- Two depth cameras look out through the plastic front wall of a service robot. This part closes both openings against splashes and fingers, and must not spoil the view.
- Openings, measured from the floor on the centre line: 92 × 26 mm centred at 105 mm, and 104 × 44 mm centred at 161 mm.
- Wall: its inner face is hollow, with a radius of 1,397 mm about an almost upright axis. It is flat around the openings for at least 10 mm in height and width, apart from that curve.
- Room behind the wall: 4.5 mm at the ends of the lower camera.
- Load: a finger's push from outside. No screw heads may show.
- Needed: 800 a year, without a mould.

One pane over both openings is simpler to fit than two, and has one edge to seal. At 118 × 105 mm, centred 137.5 mm up, it overlaps the openings by about 7 mm or more all round. That is enough for double-sided tape, which shows no screws.

Polycarbonate sheet stays clear and does not shatter when poked. At 1 mm it leaves over 3 mm to the lower camera.

A flat pane would stand off the hollow wall. Over 118 mm the curve is 59² / (2 × 1,397) = 1.2 mm deep, and a pane forced into it would pull at the tape for years. So the laser-cut blank is bowed hot over a form to the wall's own radius, and lies there without strain. Cutting and a simple form need no mould.

The model, in CadQuery:

```python
"""Camera window, drawn lying down: its outer face is up, its height runs along y with the middle at y = 0, and its width curves down from one side edge at x = 0, z = 0."""

from math import degrees, radians, tan
import cadquery as cq

DRAFT = tan(radians(0.6))
SIDE_R = 1400
WALL = 3
SKIRT_Z = 35
SKIRT_OUT = 1
PANE, PANE_T, PANE_Z = (118, 105), 1, 137.5


def skirt_out(z):
    return SKIRT_OUT - (z - SKIRT_Z) * DRAFT


PANE_R = SIDE_R + skirt_out(PANE_Z) - WALL

pane = (
    cq.Workplane("YZ")
    .moveTo(0, -PANE_T / 2)
    .rect(PANE[1], PANE_T)
    .revolve(degrees(PANE[0] / PANE_R), (0, -PANE_R), (1, -PANE_R))
)

result = pane
```
